- Closes the underside of a hollow aluminium arm that runs from a hip drive round to the wearer's back.
- Axes: x from the wearer's middle, right negative; y rearward from the hip axis; heights from the arm's underside.
- Opening: 12 mm wide about x = -205 from y = 12; it bends inward, with radii of 45 and 63 mm, and widens to 20 mm about y = 200, ending at x = -144. Corners 5.2 mm.
- The arm's walls are 1 mm thick and 26 mm high. Behind the bend it is 22 mm wide.
- Ribs 7 mm wide, at y = 32 and 84, end 1 mm above the underside. A third, at y = 108, ends at 19 mm.
- Load: 35 N m twist the arm behind the bend, either way.
- The underside must be flush. Sweat.
- Ten a year, for the right arm.

Behind the bend the arm is twisted, and a channel open below is weak in torsion. The cap must therefore carry shear from wall to wall. Round the closed section, 35 N m make 35,000 / (2 × 21 × 25) = 33 N per mm of seam.

A plate 1 mm thick carries that with 33 MPa, which is easy for 7075. Its glued edge alone would see the same 33 MPa, too much for glue. So a rim 4 mm high and 0.9 mm thick stands up along the walls from y = 87.5 onward. The seam is then 5 mm high, and the glue sees about 7 MPa.

In front of that the plate simply lies on the two ribs, which set it flush. The outline is the opening's, less 0.1 mm all round for the glue. Plate and rim are milled in one piece from plate stock, then painted. The plate's edge and the rim's outer face are masked for this, and so are the arm's walls where they meet them: glue on paint holds no better than the paint does.

The model, in FreeCAD:

```python
"""Right arm cap."""

import math

import FreeCAD as App
import Part
from FreeCAD import Vector

DRIVE_X = 212  # from the wearer's middle to a housing's inner face
BOND = 0.1
ARM_T = 14
ARM_WALL = 1
ARM_END = 142
ARM_END_W = 22
ARM_BENDS = (44, 64)
ARM_HOLLOW = 12
ARM_CORNER = 5.2
ARM_END_WALL = 2
CAP_T, CAP_RIM, CAP_RIM_T = 1, 4, 0.9
DRIVE_SCREWS_X = (32, 84)
ARM_RIB = 7
BAR_Y = 200
ARM_X = DRIVE_X - ARM_T / 2


def arc(x, y, radius, start, end):
    """An arc in the XY plane, counter-clockwise between two angles in degrees."""
    return Part.makeCircle(radius, Vector(x, y, 0), Vector(0, 0, 1), start, end)


def line(x1, y1, x2, y2):
    return Part.LineSegment(Vector(x1, y1, 0), Vector(x2, y2, 0)).toShape()


def arm_cells(inset=0, front=ARM_HOLLOW):
    """The arm's hollow, that far inside its walls."""
    wall = ARM_WALL + inset
    x_in, x_out = ARM_X - ARM_T / 2 + wall, ARM_X + ARM_T / 2 - wall
    y_in, y_out = BAR_Y - ARM_END_W / 2 + wall, BAR_Y + ARM_END_W / 2 - wall
    y_front = front + inset
    x_end = ARM_END + ARM_END_WALL + inset
    r = ARM_CORNER - inset

    # the two bends
    r_in, r_out = ARM_BENDS[0] + wall, ARM_BENDS[1] - wall
    bend_in = (x_in - r_in, y_in - r_in)
    bend_out = (x_out - r_out, y_out - r_out)

    # the outer corner at the end runs straight into the outer bend
    dx = x_end + r - bend_out[0]
    dy = math.sqrt((r_out - r) ** 2 - dx ** 2)
    y_corner = bend_out[1] + dy
    turn = math.degrees(math.atan2(dy, dx))

    return Part.Face(Part.Wire([
        arc(x_in + r, y_front + r, r, 180, 270),
        line(x_in + r, y_front, x_out - r, y_front),
        arc(x_out - r, y_front + r, r, 270, 360),
        line(x_out, y_front + r, x_out, bend_out[1]),
        arc(*bend_out, r_out, 0, turn),
        arc(x_end + r, y_corner, r, turn, 180),
        line(x_end, y_corner, x_end, y_in + r),
        arc(x_end + r, y_in + r, r, 180, 270),
        line(x_end + r, y_in, bend_in[0], y_in),
        arc(*bend_in, r_in, 0, 90),
        line(x_in, bend_in[1], x_in, y_front + r),
    ]))


def arm_cap():  # lies on the arm's ribs, flush with its underside; its rim is bonded to the walls round the bend, and closes the section against torsion
    plate = arm_cells(BOND).extrude(Vector(0, 0, CAP_T))
    outer, inner = [arm_cells(inset, DRIVE_SCREWS_X[1] + ARM_RIB / 2).extrude(Vector(0, 0, CAP_RIM))
                    for inset in (BOND, BOND + CAP_RIM_T)]
    rim = outer.cut(inner).translated(Vector(0, 0, CAP_T))
    return plate.fuse(rim).removeSplitter()


result = arm_cap().mirror(Vector(0, 0, 0), Vector(1, 0, 0))
Part.show(result)
```
